For a slow hydraulic vane motor we need the ring that the vanes run in; 25 a year. It must give 300 N m at 150 bar, either way round, with 80% efficiency assumed. The shaft's plain bushes cannot take a large side push.

The rotor is 88.8 mm across and 41.95 high, and wants 0.025 mm of gap at each face. It carries eight sprung vanes at 45°, 17.5 mm long, which may stand out of their slots by 40% at most. The ring sits between two covers that locate it in 140 mm bores. Ten M8 screws on a 64 mm radius, the first at 0°, pass through, and a 6 mm dowel at 18° on that radius fixes its angle to the upper cover. Oil arrives only from the upper cover, through two 6 mm holes 45 mm from the axis, at 144° and 216°. No oil may leak outward.

Side push rules out a single chamber, so the cam has two opposite lobes whose pressures cancel. It runs from 44.7 mm radius out to 51, which leaves the vanes 62% in their slots. At 42 mm height it sweeps 2 × 42 × π(51² − 44.7²) = 159 cm³ a turn: 380 N m at 150 bar, 300 after losses.

Each round land spans 48°, more than the 45° vane pitch, so one vane always seals it. Four ramps join the lands.

Notches 5 mm deep in the end faces feed the ramps. A 2 mm wide gallery in each face joins one opposite pair, so two supply holes serve all four. An O-ring groove lies outside them on both faces.

The material is 450 HB wear steel, hard as bought. The cam is milled in that state and needs no quench afterwards that could distort it. The end faces are ground to height.

The part in CadQuery (millimetres):

```python
"""Stator ring."""

import math
import cadquery as cq

M8_CLOSE = 8.4
LEAD_IN = 0.5
DOWEL_TIGHT = 0.03  # the hole that keeps a bought dowel is reamed so much under
RING_DEPTH, RING_WIDTH = 1.5, 2.7  # groove for a 2 mm O-ring
RING_D, RING_H, RING_PLAY = 140, 42, 0.04
CAM_R, CAM_MIN, SEAL_ARC, RAMP_END = 51, 44.7, 24, 66  # each round land spans 48 degrees, more than the vanes' pitch
NOTCH_ANGLES = (45, 135, 225)
NOTCH_OUT = 55
NOTCH_H = 5
GALLERY_W = 2
RING_DOWEL, RING_DOWEL_ANGLE = (6, 12), 18
STACK_R = 64
STACK_N = 10
STACK_RING_D = 112  # inner diameter of the O-ring grooves, one toward each cover
SIDES = (-1, 1)


def polar(r, angle, *z):
    return (r * math.cos(math.radians(angle)), r * math.sin(math.radians(angle)), *z)


RAMP_TURN = math.cos(math.radians(RAMP_END - SEAL_ARC))
BLEND_R = (CAM_MIN - CAM_R * RAMP_TURN) / (1 - RAMP_TURN)  # the arc that leads a ramp's straight into the working radius
RAMP_START, RAMP_TOP, BLEND_AT = polar(CAM_MIN, SEAL_ARC), polar(CAM_R, RAMP_END), polar(CAM_R - BLEND_R, RAMP_END)
RAMP_KNEE, BLEND_MID = [
    tuple(p + q for p, q in zip(BLEND_AT, polar(BLEND_R, angle)))
    for angle in (SEAL_ARC, (SEAL_ARC + RAMP_END) / 2)
]


def cam():
    """Two lobes, so that the oil's pushes on the rotor cancel; four ramps lead out to the vanes' working radius."""
    outline = cq.Workplane("XY").moveTo(-RAMP_START[0], RAMP_START[1])
    for s in SIDES:
        start, knee, mid, top = [(s * x, s * y) for x, y in (RAMP_START, RAMP_KNEE, BLEND_MID, RAMP_TOP)]
        outline = (
            outline.threePointArc((s * CAM_MIN, 0), start)
            .lineTo(*knee)
            .threePointArc(mid, top)
            .threePointArc((0, s * CAM_R), (-top[0], top[1]))
            .threePointArc((-mid[0], mid[1]), (-knee[0], knee[1]))
            .lineTo(-start[0], start[1])
        )
    return outline.close().extrude(RING_H)


def notch(angle, corner=2.5):  # lets the oil in or out over the length of one ramp
    half = (RAMP_END - SEAL_ARC) / 2
    return (
        cq.Workplane("XY")
        .moveTo(*polar(CAM_MIN - 6, angle - half))
        .lineTo(*polar(NOTCH_OUT, angle - half))
        .threePointArc(polar(NOTCH_OUT, angle), polar(NOTCH_OUT, angle + half))
        .lineTo(*polar(CAM_MIN - 6, angle + half))
        .close()
        .extrude(NOTCH_H)
        .edges("|Z")
        .fillet(corner)
    )


def gallery():  # joins two opposite ramps; the ring's other face joins the other two
    first, middle, last = [NOTCH_ANGLES[0] - turn for turn in (0, 90, 180)]
    inner = NOTCH_OUT - GALLERY_W
    return (
        cq.Workplane("XY")
        .moveTo(*polar(NOTCH_OUT, first))
        .threePointArc(polar(NOTCH_OUT, middle), polar(NOTCH_OUT, last))
        .lineTo(*polar(inner, last))
        .threePointArc(polar(inner, middle), polar(inner, first))
        .close()
        .extrude(NOTCH_H)
    )


def dowel_hole():
    """What the drill, the reamer and the countersink take away."""
    r, mouth, depth = (RING_DOWEL[0] - DOWEL_TIGHT) / 2, RING_DOWEL[0] / 2 + LEAD_IN, RING_DOWEL[1] / 2 + 1
    tip = depth + r / math.tan(math.radians(140 / 2))
    return (
        cq.Workplane("XZ", origin=polar(STACK_R, RING_DOWEL_ANGLE, RING_H))
        .polyline([(0, 0), (mouth, 0), (r, r - mouth), (r, -depth), (0, -tip)])
        .close()
        .revolve(360, (0, 0, 0), (0, 1, 0))
    )


ports = gallery()
for angle in NOTCH_ANGLES:
    ports = ports.union(notch(angle))

ring = (
    cq.Workplane("XY")
    .circle((RING_D - RING_PLAY) / 2)
    .extrude(RING_H)
    .edges("%CIRCLE")
    .chamfer(LEAD_IN)
    .cut(cam())
    .cut(ports.translate((0, 0, RING_H - NOTCH_H)))
    .cut(ports.mirror("XZ"))
)

a = STACK_RING_D / 2
for z in (0, RING_H - RING_DEPTH):
    ring = ring.cut(cq.Workplane("XY", origin=(0, 0, z)).circle(a + RING_WIDTH).circle(a).extrude(RING_DEPTH))

stack_holes = cq.Workplane("XY").polarArray(STACK_R, 0, 360, STACK_N).circle(M8_CLOSE / 2).extrude(RING_H)
ring = ring.cut(stack_holes).cut(dowel_hole())

result = ring
```
